In a window cleaning robot this part joins a drive shaft to a removable ring that carries the cleaning cloth. Suction air flows through it from the cloth. It turns at 64 rpm in damp air.

Heights are from the glass, radii from the shaft's axis, in mm:
- Shaft: hexagon, 12 across flats, 13.6 over its corners, heights 12 to 20.7; M3 thread in its lower end.
- Ring: pushes up at height 7; bore radius 46.2; collar to radius 48, top at 17.7.
- The collar has six notches, 22 wide, whose mouths flare by 0.7 on each side. In the middle of each stands a sprung catch, 5.6 wide at height 17.7 and bevelled from there to 3.6 at its tip, at 18.7. Its barb points inward to radius 45.45 and needs a ledge at height 16.6.
- A fixed rubber lip runs at radius 42.5 on a flat face at height 18.9. Fixed collars beside it end at 19.6; the body's underside is at 22.
- Air passage: at least 1,000 mm², inside radius 38.

Loads: 37 N upward from the ring; 1.3 N m, peak 2.0. The ring must find its place when offered 3° off. Yearly need: 100,000.

A dish with ribs below does all this in one ABS moulding, and keeps the upper face flat for the seal.

The web is 1.8 mm thick. Between radius 21 and 32 it is open except for twelve spokes of 4.5 mm, which leaves about 1,200 mm² for air. Under each spoke a 1.4 mm rib ties the hub to the rim and carries the 37 N inward. The rim reaches down to height 7, where the ring bears on it.

The hub has a hexagonal socket 8.7 mm deep and 12.2 mm across flats. Below it a 2 mm floor takes the M3 screw.

Torque leaves at the rim through six split lugs, 21.5 mm wide in the 22 mm notches. At the peak each carries 2.0 / 0.047 / 6 = 7 N. The 6.6 mm gap in each lug lets the catch through to a step cut in the rim at height 16.6. Lead-ins of 0.7 and 1 mm on the lugs, together with the ring's own, turn a ring that is offered askew into its seat. The catch's tip enters first: it has (8.6 - 3.6) / 2 = 2.5 mm to either side, which at radius 47.5 is 3°, just what is needed. When the collar reaches the lugs, the ring is at most 1.5 mm off, and the notches take in 0.25 + 0.7 + 0.7 = 1.65 mm.

The model, in build123d:

```python
"""Wheel. A ribbed dish with air windows between its spokes."""

from math import radians, tan
from build123d import *

RING_R = 48
RING_SEAT_Z = 7
CATCHES = 6
CATCH_GAP = 6.6
NOTCH_W = 22
LUG_Z = 15.4
STEP_W = 0.9
STEP_Z = 16.6
CATCH_LEAD_IN, LUG_LEAD_IN = 1, 0.7  # they turn a ring that is offered 3 degrees off into its seat
WHEEL_R, WHEEL_TOP_Z, WHEEL_FLANGE_Z = 46, 18.9, 17.9
WHEEL_WEB_Z, WHEEL_RIBS, AIR_R, SPOKE_W, HUB_D, HUB_Z, HUB_FLOOR = 17.1, 12, (21, 32), 4.5, 17.4, 10, 2
DRAFT = 1
STEEP = 0.6
HEX_FLATS = 12
HEX_D = 13.6
HEX_Z = 20.7
SHAFT_TAP = 3
CUT = Mode.SUBTRACT


def turned(points, mode=Mode.ADD):
    """An outline of (r, z) revolved about Z, at each of the current locations."""
    with BuildPart() as feature:
        with BuildSketch(Plane.XZ):
            Polygon(*points, align=None)
        revolve(axis=Axis.Z)
    add(feature.part, mode=mode)


def post(d, root, tip, mode=Mode.ADD, draft=DRAFT):
    """A boss or cored hole, d across at its tip and wider toward its root."""
    turned([(0, root), (d / 2 + abs(tip - root) * tan(radians(draft)), root), (d / 2, tip), (0, tip)], mode)


def rod(d, z0, z1, mode=Mode.ADD):
    post(d, z0, z1, mode, draft=0)


def drafted(face, root, tip, mode=Mode.ADD, draft=DRAFT):
    """A flat outline drawn from the height root to the height tip; it narrows on the way."""
    with BuildPart() as feature:
        extrude(Pos(Z=root) * (face if face.normal_at().Z > 0 else -face), amount=abs(tip - root), taper=draft)
        if tip < root:
            mirror(about=Plane.XY.offset(root), mode=Mode.REPLACE)
    add(feature.part, mode=mode)


def oblong(x, y, length, width, r=0):
    with BuildSketch() as s, Locations((x, y)):
        RectangleRounded(length, width, r) if r else Rectangle(length, width)
    return s.face()


def hexagon(d, flats):
    with BuildSketch() as s:
        RegularPolygon(flats / 2, 6, major_radius=False)
        Circle(d / 2, mode=Mode.INTERSECT)
    return s.face()


def catch_ledge():
    """The step in the wheel's rim that a catch grips."""
    with BuildPart() as p:
        drafted(oblong(WHEEL_R - STEP_W + 2, 0, 4, CATCH_GAP), STEP_Z, WHEEL_TOP_Z, draft=0)
    return p.part


def across_rim(*half):
    """An outline of (y, z), mirrored about Z and drawn through the rim."""
    with BuildPart() as p:
        with BuildSketch(Plane.YZ.offset(RING_R)):
            Polygon(*half, *((-y, z) for y, z in reversed(half)), align=None)
        extrude(amount=4, both=True)
    return p.part


inner, side, gap = WHEEL_R - 2, NOTCH_W / 2 - 0.25, CATCH_GAP / 2
with BuildPart() as lug:
    turned([(inner + 1, LUG_Z), (RING_R - 0.1, LUG_Z), (RING_R, WHEEL_FLANGE_Z), (inner + 1, WHEEL_FLANGE_Z)])
    add(across_rim((side - LUG_LEAD_IN, LUG_Z), (side, LUG_Z + LUG_LEAD_IN), (side, WHEEL_TOP_Z)), mode=Mode.INTERSECT)
    add(across_rim((gap + CATCH_LEAD_IN, LUG_Z), (gap, LUG_Z + CATCH_LEAD_IN), (gap, WHEEL_TOP_Z)), mode=CUT)
with BuildSketch() as windows:
    Circle(AIR_R[1])
    Circle(AIR_R[0], mode=CUT)
    with PolarLocations(sum(AIR_R) / 2, WHEEL_RIBS, 180 / WHEEL_RIBS):
        Rectangle(AIR_R[1] - AIR_R[0] + 2, SPOKE_W, mode=CUT)
    fillet(windows.vertices(), 2)
with BuildPart() as p:
    turned([(0, WHEEL_WEB_Z), (inner, WHEEL_WEB_Z), (inner + 0.2, RING_SEAT_Z), (WHEEL_R - 0.5, RING_SEAT_Z), (WHEEL_R - 0.1, RING_SEAT_Z + 1), (WHEEL_R + 0.1, WHEEL_FLANGE_Z),
            (RING_R, WHEEL_FLANGE_Z), (RING_R, WHEEL_TOP_Z), (0, WHEEL_TOP_Z)])
    extrude(windows.sketch, amount=WHEEL_TOP_Z, mode=CUT)
    with PolarLocations(0, CATCHES):
        add(lug.part)
        add(catch_ledge(), mode=CUT)
    with PolarLocations(0, WHEEL_RIBS, 180 / WHEEL_RIBS):
        drafted(oblong(inner / 2 + 4.5, 0, inner - 7, 1.4), WHEEL_WEB_Z, HUB_Z + 0.5, draft=0.8)
    post(HUB_D, WHEEL_WEB_Z, HUB_Z)
    post(HUB_D, WHEEL_TOP_Z, HEX_Z)
    drafted(hexagon(HEX_D + 0.3, HEX_FLATS + 0.2), HEX_Z, HUB_Z + HUB_FLOOR, CUT, STEEP)
    chamfer(p.faces().sort_by(Axis.Z)[-1].inner_wires().edges(), 0.3)
    rod(SHAFT_TAP + 0.4, HUB_Z, HUB_Z + HUB_FLOOR, CUT)

result = p.part
```
